Until fibres are fitted, both ports of an LC transceiver must be kept clean. Design what closes them; it is pulled out by hand and may be refitted. Datum: the ports' mouth plane, depths inward.

The ports' axes are 6.25 mm apart. Each port is 4.75 mm square at the mouth and 4.65 mm at the bottom. Its top is mostly open for the first 2.8 mm; deeper in, a keyway 3.65 mm wide runs along the top and leaves a ledge about 0.5 mm wide on each side. The keyway is open to the outside above, except under the latch shoulders, which end at 3.8 mm depth and lie 3.55 mm above the axis. At 13.2 mm depth stands the flange of a plastic lens barrel, with a sleeve 2.92 mm across reaching 3.4 mm toward the mouth. The sleeve's open end must be covered and not scratched.

Outside, stay within 9 mm of the mouth and 14 mm of width. No tools, no loose fragments. We ship 500,000 modules a year, each closed.

Friction has to hold it without harming the barrels, so the plug is one soft TPE moulding with two prongs, drawn along their length and parted at the grip.

Each prong is 4.5 mm wide, so it clears the port's sides, but 5.05 mm high at the root. Inside the port it is squeezed between floor and top by 0.08 to 0.14 mm a face. A draft of 0.5° eases entry and release from the mould. A short rib on top of each prong reaches into the keyway.

The prongs end at the barrels' flanges. A socket in each tip, 3.02 mm across and 4.0 mm deep, fits over the sleeve with 0.05 mm of radial room at its mouth as moulded. In the port the squeeze of 0.08 mm a face uses that up, so the socket bears lightly on the sleeve's outside, which soft TPE does not scratch. It leaves 0.6 mm in front of the sleeve's end, so nothing touches the bore.

Outside, a neck 6.4 mm high leads to a grip 8.6 mm high, which gives fingers an edge to pull on. The plug ends 6.4 mm from the mouth and is 13.84 mm wide over its bead.

The model, in FreeCAD:

```python
"""Dust plug. Origin: between the roots of the prongs, 0.7 mm outside the ports' mouth plane; x points outward.

PLUG_X and BULKHEAD_X run from the module's rear tip, 56.4 mm behind the mouth plane.
"""

import math

import FreeCAD as App
import Part
from FreeCAD import Vector

PORT_Y = 6.25 / 2
PORT_R = 0.3
SLEEVE_D = 2.92
SLEEVE_L = 4.0
CORNER_R = 0.4
EDGE_R = 0.2
BULKHEAD_X = 42.4
FLANGE_T = 0.8
PLUG_X, PLUG_L, PLUG_W, PLUG_H = 57.1, 3.4, 13.4, 6.4  # height
GRIP_L, GRIP_W, GRIP_H, BEAD_L, BEAD_H = 2.3, 13.6, 8.6, 0.3, 0.12  # height
PRONG_W, PRONG_H, PRONG_DRAFT, RIB_W, RIB_H, RIB_L = 4.5, 5.05, 0.5, 2.7, 2.9, 5.0  # heights
SIDES = (-1, 1)


def rounded_rect(width, height, radius, x, y=0, z=0):
    a, b = width / 2 - radius, height / 2 - radius
    centers = [
        Vector(x, y + a, z + b),
        Vector(x, y - a, z + b),
        Vector(x, y - a, z - b),
        Vector(x, y + a, z - b),
    ]
    edges = []
    for i, center in enumerate(centers):
        start, middle, end = [
            Vector(0, radius * math.cos(t), radius * math.sin(t))
            for t in (i * math.pi / 2, (i + 0.5) * math.pi / 2, (i + 1) * math.pi / 2)
        ]
        edges.append(Part.Arc(center + start, center + middle, center + end).toShape())
        edges.append(Part.LineSegment(center + end, centers[(i + 1) % 4] + end).toShape())
    return Part.Wire(edges)


def tapered_block(width, height, radius, length, taper, x=0, y=0, z=0):
    """Rounded block from x to x + length that narrows by taper degrees per side."""
    inset = abs(length) * math.tan(math.radians(taper))
    base = rounded_rect(width, height, radius, x, y, z)
    end = rounded_rect(width - 2 * inset, height - 2 * inset, radius - inset, x + length, y, z)
    return Part.makeLoft([base, end], True, True)


reach = PLUG_X - BULKHEAD_X - FLANGE_T
ports = [(s * PORT_Y, 0) for s in SIDES]

plug = tapered_block(GRIP_W, GRIP_H, CORNER_R + EDGE_R, GRIP_L, 1, x=PLUG_L)
front_edges = [e for e in plug.Edges if e.BoundBox.XMin > PLUG_L + GRIP_L - 0.01]
plug = plug.makeFillet(CORNER_R, front_edges)

# Bead along the parting
bead = tapered_block(
    GRIP_W + 2 * BEAD_H, GRIP_H + 2 * BEAD_H, CORNER_R + EDGE_R + BEAD_H, BEAD_L, 30, x=PLUG_L
)
body = tapered_block(PLUG_W, PLUG_H, CORNER_R, -PLUG_L, 1, x=PLUG_L)

# Prongs, squeezed between the ports' floors and ledges
prongs = [tapered_block(PRONG_W, PRONG_H, PORT_R, -reach, PRONG_DRAFT, y=y, z=z) for y, z in ports]
ribs = [tapered_block(RIB_W, RIB_H, EDGE_R, -RIB_L, 1, y=y, z=z + RIB_H / 2) for y, z in ports]

# Sockets that cap the barrels
socket_r = SLEEVE_D / 2 + 0.05
socket_end_r = socket_r - SLEEVE_L * math.tan(math.radians(PRONG_DRAFT))
sockets = [
    Part.makeCone(socket_r, socket_end_r, SLEEVE_L, Vector(-reach, y, z), Vector(1, 0, 0))
    for y, z in ports
]

result = plug.multiFuse([bead, body] + prongs + ribs).cut(sockets).removeSplitter()
Part.show(result)
```
